Design the screen against radio interference over a monitor's main board. Datum: the board's centreline and top face; y to the rear, z up, in mm.

The board spans x = ±46 and ends at y = 70.1. An earthed steel floor lies at z = -4.1 and the plastic deck's ceiling at 13.9. Earthed steel cheeks of the neck stand at x = ±48.3, from y = -3.3 to 42 near the board; their rear edges lean forward, to y = 31 at z = 13.

Sockets face the rear: video at x = 0, z = 6.25, with its flange at y = 70.6, a 17 x 7.9 shell 6 long, and jack screws at x = ±12.5; power at x = -29, z = 6.5; sound at x = 28, z = 2.5. Earth pads surround the M3 board screws at (±20, -50). The power switch between them stays uncovered.

Six leads, already plugged in, rise within x = -33 to 38 and y = 4 to 17. Warm air leaves through the deck at y = 54 to 70. 100,000 a year.

An open-cornered can is enough here, so I fold it from 0.6 mm galvanised steel in a progressive die, with no drawing or welding.

The top's inside face is at z = 13, which leaves 0.3 mm between can and deck. Side and rear walls reach down past the board to 0.3 mm above the steel floor. Each side wall has a gap from y = -6 to 44, where the neck's cheeks do most of the screening. Round each cheek an opening stays, 50 mm long: 2.7 mm wide in front, 1.9 mm along the top's edge, and behind the leaning rear edge 2 mm near the board and 13 mm at the top. I accept it, as the window for the leads is longer and far wider, and so leaks more.

The can is lowered over the leads and then slid 6.5 mm forward, so that the rear wall passes over the 6 mm video shell. An 86 x 26 mm window leaves the leads free meanwhile. The jack screws then clamp the rear wall to the socket, and two front tabs lie on the earth pads under the board screws. That earths the can at both ends.

Forty-five 3 mm holes under the deck's slots let out the warm air.

CAD program (CadQuery, mm):

```python
"""Shield. x and y are the brief's; z = 0 is the desk, 10.1 below the board's top face."""

import cadquery as cq

SIDES = (1, -1)
CLEAR = 3.4
BOARD_T = 1.6
STANDOFF_H = 5
FLOOR_Z = 3.5
RIM_Z = 6.3
VENT_Y = 62
VENT_PITCH = 5.5
BOARD_W = 92
BOARD_SCREWS = [(s * x, y) for s in SIDES for x, y in ((20, -50), (39, 50))]
SHIELD_T, SHIELD_X, SHIELD_FRONT, PORT_Y, SHIELD_Z = 0.6, 47, -42, 70.6, 23.1  # inside faces of the can over the board
SHIELD_SIDES, SHIELD_TAB_W, SHIELD_TAB_Y = ((-40, -6), (44, 68)), 10, -54  # the neck's cheeks screen most of the gap between its side walls
SHIELD_WINDOW = (86, 26, 9)  # width, length, y: it clears the plugged leads while the can is slid home
PORTS = {"power": (-29, 13, 23), "video": (0, 32.5, 23), "sound": (28, 11, 18.5)}
POWER_AXIS, VIDEO_AXIS, SOUND_AXIS = 6.5, 6.25, 2.5  # over the board
VIDEO_POSTS = 25
BOARD_Z = FLOOR_Z + STANDOFF_H
BOARD_TOP = BOARD_Z + BOARD_T


def elbow(t, r, y0, y1):
    """A quarter bend about the y axis: sheet that comes along x under it turns up."""
    return (
        cq.Workplane("XY")
        .moveTo(r + t / 2, (y0 + y1) / 2)
        .rect(t, abs(y1 - y0))
        .revolve(90, (0, 0, 0), (0, 1, 0))
    )


def shield_top():
    w, length, y = SHIELD_WINDOW
    window = (
        cq.Workplane("XY", origin=(0, y, SHIELD_Z))
        .rect(w, length)
        .extrude(SHIELD_T)
        .edges("|Z")
        .fillet(3)
    )
    vents = (
        cq.Workplane("XY", origin=(0, VENT_Y - 2, SHIELD_Z))
        .rarray(VENT_PITCH, VENT_PITCH, 15, 3)
        .circle(1.5)
        .extrude(SHIELD_T)
    )
    return (
        cq.Workplane("XY", origin=(0, (SHIELD_FRONT + PORT_Y) / 2, SHIELD_Z))
        .rect(2 * (SHIELD_X - SHIELD_T), PORT_Y - SHIELD_FRONT - 2 * SHIELD_T)
        .extrude(SHIELD_T)
        .cut(window)
        .cut(vents)
    )


def shield_wall(start, end, low):
    """Along the wall, and z."""
    high = SHIELD_Z - SHIELD_T
    return (
        cq.Sketch()
        .push([((start + end) / 2, (low + high) / 2)])
        .rect(end - start, high - low)
        .reset()
        .vertices("<Y")
        .fillet(1)
        .reset()
    )


def shield_ports():
    """The rear wall, in (x, z); the video socket's posts clamp it."""
    video_x, video_z = PORTS["video"][0], BOARD_TOP + VIDEO_AXIS
    socket = (
        cq.Workplane("XZ", origin=(video_x, PORT_Y + SHIELD_T, video_z))
        .rect(18.5, 9)
        .extrude(SHIELD_T)
        .edges("|Y")
        .fillet(1.5)
    )
    wall = (
        cq.Workplane("XZ", origin=(0, PORT_Y + SHIELD_T, 0))
        .placeSketch(shield_wall(-BOARD_W / 2, BOARD_W / 2, RIM_Z))
        .extrude(SHIELD_T)
        .cut(socket)
        .pushPoints([(video_x + s * VIDEO_POSTS / 2, video_z) for s in SIDES])
        .circle(1.6)
        .cutBlind(SHIELD_T)
    )
    for port, axis, d in (("power", POWER_AXIS, 8), ("sound", SOUND_AXIS, 8.5)):
        wall = wall.pushPoints([(PORTS[port][0], BOARD_TOP + axis)]).circle(d / 2).cutBlind(SHIELD_T)
    return wall


def shield_tab():
    """Lies on an earth pad, under a front screw of the board."""
    x, y = BOARD_SCREWS[0]
    end = SHIELD_FRONT - 2 * SHIELD_T
    return (
        cq.Workplane("XY", origin=(0, 0, BOARD_TOP))
        .moveTo(x, (SHIELD_TAB_Y + end) / 2)
        .rect(SHIELD_TAB_W, end - SHIELD_TAB_Y)
        .extrude(SHIELD_T)
        .edges("|Z and <Y")
        .fillet(2)
        .pushPoints([(x, y)])
        .circle(CLEAR / 2)
        .cutBlind(SHIELD_T)
    )


t, tab_x = SHIELD_T, BOARD_SCREWS[0][0]

# one side's walls and tab, then both sides
half = shield_tab().union(
    elbow(t, t, -SHIELD_TAB_W / 2, SHIELD_TAB_W / 2)
    .rotate((0, 0, 0), (0, 0, 1), 90)
    .translate((tab_x, SHIELD_FRONT - 2 * t, BOARD_TOP + 2 * t))
)
for start, end in SHIELD_SIDES:
    bend = elbow(t, t, start, end).rotate((0, 0, 0), (0, 1, 0), -90).translate((SHIELD_X - t, 0, SHIELD_Z - t))
    wall = cq.Workplane("YZ", origin=(SHIELD_X, 0, 0)).placeSketch(shield_wall(start, end, RIM_Z)).extrude(t)
    half = half.union(bend).union(wall)

front = (
    cq.Workplane("XZ", origin=(0, SHIELD_FRONT, 0))
    .placeSketch(shield_wall(-BOARD_W / 2, BOARD_W / 2, BOARD_TOP + 2 * t))
    .extrude(t)
)

result = shield_top().union(half).union(half.mirror("YZ"))
for s, y, wall in ((1, PORT_Y, shield_ports()), (-1, SHIELD_FRONT, front)):
    bend = (
        elbow(t, t, -BOARD_W / 2, BOARD_W / 2)
        .rotate((0, 0, 0), (0, 1, 0), -90)
        .rotate((0, 0, 0), (0, 0, 1), 90 * s)
        .translate((0, y - s * t, SHIELD_Z - t))
    )
    result = result.union(bend).union(wall)
```
